Thumb button that holds a drinking lid's sprung cap shut. Sizes in mm: forward from the lid's axis, up from the jar's rim.

- Tunnel: 25 wide, 1.7 to 9.1 up, end wall 23 forward; its roof ends in an arc of radius 35.6, which lies 33.9 forward in the middle and 31.6 at the sides. The lid's outside radius is 40.6, its top 11 up.
- In the tunnel: the spout's foot, radius 13, centred 14.5 forward; a rib 4.4 wide, hanging down to 7; and an upright 2 mm pin on the centre line, 31.5 forward, from 3 up.
- Two springs, 3.6 across, at ±8.7 sideways and 5.4 up. They start 25.8 forward, are 11.7 long at rest, and push forward with 4.3 N together. Their seats, 3.7 across, stand out from the tunnel's end wall, and pegs on these reach 28.3 forward.
- Cap: front wall of inside radius 38.1, with a window 25 wide, 13 to 14.9 up.

A push of 1.7 must free the cap. Closing it must need no push on the button.

The button slides and snaps thousands of times without grease, so it is moulded in acetal. It is 24.6 mm wide, 0.2 mm clear a side, and its face follows the lid's curve.

Behind the face a post 2 mm thick rises past the roof's end. Its barb reaches radius 39.15, about 1 mm over the window's lower edge at 13 mm. Pushed 1.7 mm, it clears the wall by 0.5 to 0.6 mm, and the button's back then meets the tunnel's end. The barb's top slopes, so the closing cap pushes the button back by itself.

Two hollows, 12.8 mm deep, take the springs, with pegs that centre them and about 2 mm of face left in front. A channel 4.8 mm wide runs along the rib and keeps the button straight, and the back is scooped out for the spout's foot with the travel allowed for. The pin stands in a slot, whose rear end meets it and stops the button coming out.

The part in CadQuery (millimetres):

```python
"""Latch."""

import cadquery as cq

PLAY = 0.2
LID_R = 40.6
LID_H = 11
LID_WALL = 2
LID_FLOOR = 1.7
SPOUT_Y = -14.5
SPOUT_R = 12.6
CAP_Z = 11.5
CAP_R = 39.9
CAP_WALL = 1.8
BAR_H = 1.5
LATCH_W = 24.6
LATCH_CORNER = 4
LATCH_TRAVEL, BARB, POST_T, TUNNEL_Y, GUIDE_W, GUIDE_Z = 1.7, 1.1, 2, -23, 4.4, 7
KEEPER_Y = -31.5
KEEPER_D = 2
SLOT_L = 8.4
SLOT_TOP = 9
SPRING_X = 8.7
SPRING_Y = -25.8
SPRING_Z = 5.4
SPRING_D = 3.6
SPRING_L = 11.7
POST_R = CAP_R - CAP_WALL - 0.25  # front of the post that carries the latch's barb


def outline(*points):
    """A sketch through the points; a third number rounds that corner."""
    sketch = cq.Sketch().polygon([p[:2] for p in points + points[:1]])
    for x, y, r in (p for p in points if len(p) == 3):
        sketch = sketch.reset().vertices(cq.selectors.NearestToPointSelector((x, y, 0))).fillet(r)
    return sketch.reset()


def latch_prism(grow, top, back):
    """The latch's outline, drawn in with draft from the lid's front."""
    w, low = LATCH_W / 2 + grow, LID_FLOOR + PLAY - grow
    profile = outline((-w, low, LATCH_CORNER + grow), (w, low, LATCH_CORNER + grow), (w, top), (-w, top))
    return (
        cq.Workplane("XZ", origin=(0, -LID_R - 1, 0))
        .placeSketch(profile)
        .extrude(-(LID_R + 1 + back), taper=0.6)
    )


def latch_guide(grow, shift):
    """What the latch leaves room for: the spout's foot, and the rib under the tunnel's roof that guides it and holds its pin."""
    w, low = GUIDE_W / 2 + grow, GUIDE_Z - grow
    rib = (
        cq.Workplane("XZ", origin=(0, TUNNEL_Y, 0))
        .placeSketch(outline((-w, low), (w, low), (w, LID_H + 1), (-w, LID_H + 1)))
        .extrude(POST_R - POST_T + TUNNEL_Y, taper=0.6)
    )
    foot = cq.Workplane("XY", origin=(0, SPOUT_Y - shift, 0)).circle(SPOUT_R + 0.4).extrude(LID_H + 1)
    return rib.union(foot)


back, seat, top, catch = TUNNEL_Y - LATCH_TRAVEL, SPRING_Y - SPRING_L, LID_H - LID_WALL - 0.05, CAP_Z + BAR_H
nose, behind = POST_R + PLAY + BARB, POST_R - POST_T

section = outline(
    (0, 0), (LID_R + 0.1, 0), (LID_R + 0.1, top), (LID_R - 0.3, LID_H, 0.4), (POST_R, LID_H), (POST_R, catch), (nose, catch),
    (nose, catch + 0.4), (nose - 1.7, catch + 2.4, 0.8), (behind, catch + 2.4, 0.8), (behind, top), (0, top - 0.38),
)
turned = cq.Workplane("XZ").placeSketch(section).revolve(360, (0, 0, 0), (0, 1, 0))

# hollows for the springs
hollow = (
    cq.Sketch()
    .push([(1.3 - SPRING_X, SPRING_Z), (SPRING_X - 1.3, SPRING_Z)])
    .rect(SPRING_D + 3.8, SPRING_D + 0.5)
    .reset()
    .vertices()
    .fillet(1.9)
    .reset()
)
hollows = cq.Workplane("XZ", origin=(0, back, 0)).placeSketch(hollow).extrude(back - seat, taper=0.6)

# slot for the pin that keeps it in
slot = (
    cq.Workplane("XY", origin=(0, KEEPER_Y + (KEEPER_D - SLOT_L) / 2, SLOT_TOP))
    .placeSketch(cq.Sketch().rect(KEEPER_D + 2 * PLAY, SLOT_L).vertices().fillet(0.9).reset())
    .extrude(-SLOT_TOP, taper=-0.6)
)

latch = (
    latch_prism(0, 2 * LID_H, back)
    .intersect(turned)
    .cut(latch_guide(PLAY, LATCH_TRAVEL + PLAY))
    .cut(hollows)
)
for x in (-SPRING_X, SPRING_X):
    peg = cq.Solid.makeCone(1.3, 1.1, 4, pnt=cq.Vector(x, seat, SPRING_Z), dir=cq.Vector(0, 1, 0))
    latch = latch.union(cq.Workplane(obj=peg))
latch = latch.cut(slot)

result = latch
```
